- Carries the head of a human-shaped serving robot, about 1.5 kg, on top of the inner steel frame.
- It stands upright on a 4 mm steel plate whose top face is the datum, z = 0. It is joined there for good.
- The head's clamp has a 32.2 mm bore, 16 mm deep, that ends on a lip of 26 mm bore. The lip must sit at z = 194.
- A 5 mm cable runs from a 22 mm hole in the plate, on the post's axis, up into the head.
- Worst load: 100 N sideways at the middle of the head, z = 293. The robot itself tips before that.
- Dry and hidden inside a collar with a 37 mm hole. 120 a year.

A round steel tube does all of this: it welds to the plate, fits the clamp, and lets the cable through the middle. It is sawn square from stock and deburred inside and out at both ends, since the clamp leaves only 0.1 mm all round and a burr that sticks out or breaks off could scrape the cable. It needs no other work before welding.

The clamp's bore sets the outside at 32 mm. The lip's height sets the length at 194 mm, so the head rests on the tube's end, and the clamp keeps it from turning and tipping.

The wall is 2 mm. The worst push gives 100 × 293 = 29,300 Nmm at the foot. Divided by the section modulus of 1,330 mm³ that is 22 MPa, far below the yield of mild steel. The 28 mm inside is wider than the hole in the plate, so no edge of the tube stands in the cable's way.

The model, in FreeCAD:

```python
"""Neck post."""

import FreeCAD as App
import Part
from FreeCAD import Vector

NECK_Z = 1181
JAW_T = 2
SHOULDER = Vector(217, 5, 1021)
BEAM_D = 32
BEAM_WALL = 2
TOP_Z = SHOULDER.z - BEAM_D / 2
CLAMP_Z = NECK_Z + JAW_T
POST_TOP = CLAMP_Z + 16


def pipe(length, wall=BEAM_WALL):
    outer = Part.makeCylinder(BEAM_D / 2, length)
    bore = Part.makeCylinder(BEAM_D / 2 - wall, length)
    return outer.cut(bore)


result = pipe(POST_TOP - TOP_Z)
Part.show(result)
```
